A small carrier has an outboard bearing on its front left wheel. This arm holds the bearing's drum from a box behind the wheel.

Datum: vehicle's middle on the floor; x rearward, y to the right (this side is negative), z up.
- Wheel: axis x -213, z 90; radius 90; outermost point of the rim y -223.4. It must turn freely, and so must the cap on it, which has its face at y -213 and a stub in the bearing that ends at y -225.
- Drum: 64 mm across, from y -215 to its outer end at y -227; M4 threads at x -213 ±20, z 90 ±18.
- Box: front face x -115, y -144 to -216, z 57 to 145, outer corners cut by 11 mm; clear holes through a 6 mm flange, with M4 threads behind it from x -109, at y -153 and -191, z 62.5 and 139.5.
- Nothing beyond y -235, screw heads included.
- Load: 200 N pushing inward at any point, when the vehicle brushes a rack.
- 100 a year, indoors.

Between tread and box lie only 8 mm, and the drum ends 8 mm inside the width limit. Both legs must be thin and still stiff, so I use 5 mm S235, laser-cut and bent once. Aluminium of this thickness would give three times as much, and 6061-T6 would crack at a 5 mm inner radius.

The foot keeps 3 mm from the tread. The long leg lies at y -227 to -232, 3.6 mm outside the rim and 2 mm outside the stub.

A push on the nose bends the long leg over 131 mm: 200 x 131 / (66 x 5² / 6) = 95 MPa, with about 1 mm of its own deflection. The foot bends too, over the 39 mm from the leg to its nearest screws, and adds about 0.8 mm at the nose. Of the 2 mm between drum and cap, that leaves 0.2 mm at the drum's front edge, which is too little, since the box gives as well. At the stub's front edge the leg moves in by 1.4 mm, which leaves 0.6 mm of 2. So the foot must be made 1 mm longer than drawn, which sets leg and drum 1 mm further out; the drum slides that far on its bearing. That leaves 1.2 mm at the drum and 1.6 mm at the stub, from which the box's give still goes off.

The leg is 66 mm high, 1 mm more than the drum on each side, and its nose is rounded to match. Above the leg, the foot follows the box's outline, so the two read as one.

All eight M4 screws are countersunk. The holes are drilled after bending, so that the bend's error doesn't shift them. Its angle still tilts the drum: half a degree moves the drum's front edge by 1.1 mm. So the bend must first be trued to between 90° and 90.5°; the nose then leans only outward, with the longer foot to y -234.1 at most.

CAD program (FreeCAD, mm):

```python
"""Arm left."""

import math
import FreeCAD as App
import Part
from FreeCAD import Vector

FRONT_AXLE = -213
WHEEL_R = 90
SIDES = (-1, 1)  # left (-y) and right
HALF_W = 216
WALL_IN, WALL_T = 131, 8
WALL_OUT = WALL_IN + WALL_T
ARM_Y, ARM_T, ARM_HALF, ARM_SCREWS = 232, 5, 33, (40, 36)
BOX_X = -109
BOX_Z = 101
BOX_HALF = 44
BOX_FLANGE_T = 6
GROOVE_W = 11
BASE_T = 5
BOX_IN = WALL_OUT + BASE_T
BOX_SCREWS_Y = (153, 191)
BOX_SCREW_Z = 38.5
CLEAR = {3: 3.4, 4: 4.5, 5: 5.5, 6: 6.6, 8: 9}
SINK = {3: 6.72, 4: 8.96, 5: 11.2, 8: 17.92}
X = Vector(1, 0, 0)
Y = Vector(0, 1, 0)


def sunk(size, points, along, depth):
    """Countersunk clearance holes, each from its mouth through a wall."""
    r, mouth_r = CLEAR[size] / 2, SINK[size] / 2
    sink_depth = mouth_r - r
    tools = []
    for p in points:
        at = Vector(*p)
        cone = Part.makeCone(mouth_r, r, sink_depth, at, along)
        shank = Part.makeCylinder(r, depth - sink_depth, at + along * sink_depth, along)
        tools.append(cone.fuse(shank))
    return tools


ARM_PATTERN = [(a * ARM_SCREWS[0] / 2, b * ARM_SCREWS[1] / 2) for a in SIDES for b in SIDES]
BOX_FRONT = BOX_X - BOX_FLANGE_T
BOX_END_PATTERN = [(y, s * BOX_SCREW_Z) for y in BOX_SCREWS_Y for s in SIDES]


def arm_holes(side):
    drum = [(FRONT_AXLE + a, side * ARM_Y, WHEEL_R + b) for a, b in ARM_PATTERN]
    box = [(BOX_FRONT - ARM_T, side * y, BOX_Z + z) for y, z in BOX_END_PATTERN]
    return sunk(4, drum, Y * -side, ARM_T) + sunk(4, box, X, ARM_T)


side = -1

low, high, nose = WHEEL_R - ARM_HALF, WHEEL_R + ARM_HALF, FRONT_AXLE - ARM_HALF

# The folded strip, seen from above
bend_in, bend_out = ARM_T, 2 * ARM_T
bend_x, bend_y = BOX_FRONT - bend_out, ARM_Y - bend_out
c45 = math.sqrt(0.5)


def at_low(x, y):
    return Vector(x, side * y, low)


def bend(r):
    return Part.Arc(at_low(bend_x, bend_y + r),
                    at_low(bend_x + r * c45, bend_y + r * c45),
                    at_low(bend_x + r, bend_y)).toShape()


outer = bend(bend_out)
inner = bend(bend_in)
face_end = Part.makePolygon([at_low(bend_x, bend_y + bend_in),
                             at_low(nose, ARM_Y - ARM_T),
                             at_low(nose, ARM_Y),
                             at_low(bend_x, ARM_Y)])
foot_end = Part.makePolygon([at_low(BOX_FRONT, bend_y),
                             at_low(BOX_FRONT, BOX_IN),
                             at_low(BOX_FRONT - ARM_T, BOX_IN),
                             at_low(BOX_FRONT - ARM_T, bend_y)])
profile = Part.Wire(face_end.Edges + [outer] + foot_end.Edges + [inner])
strip = Part.Face(profile).extrude(Vector(0, 0, high - low))

# The foot's upper part, which follows the end of the box
top = BOX_Z + BOX_HALF
foot = [(BOX_IN, high), (BOX_IN, top), (HALF_W - GROOVE_W, top), (HALF_W, top - GROOVE_W), (HALF_W, high)]
points = [Vector(BOX_FRONT - ARM_T, side * y, z) for y, z in foot]
tab = Part.Face(Part.makePolygon(points + points[:1])).extrude(X * ARM_T)

arm = strip.fuse(tab).removeSplitter()
nose_edges = [e for e in arm.Edges
              if abs(e.CenterOfMass.x - nose) < 1e-4 and abs(e.Length - ARM_T) < 1e-4]
arm = arm.makeFillet(ARM_HALF - 1, nose_edges)
arm = arm.cut(arm_holes(side))

result = arm
Part.show(result)
```
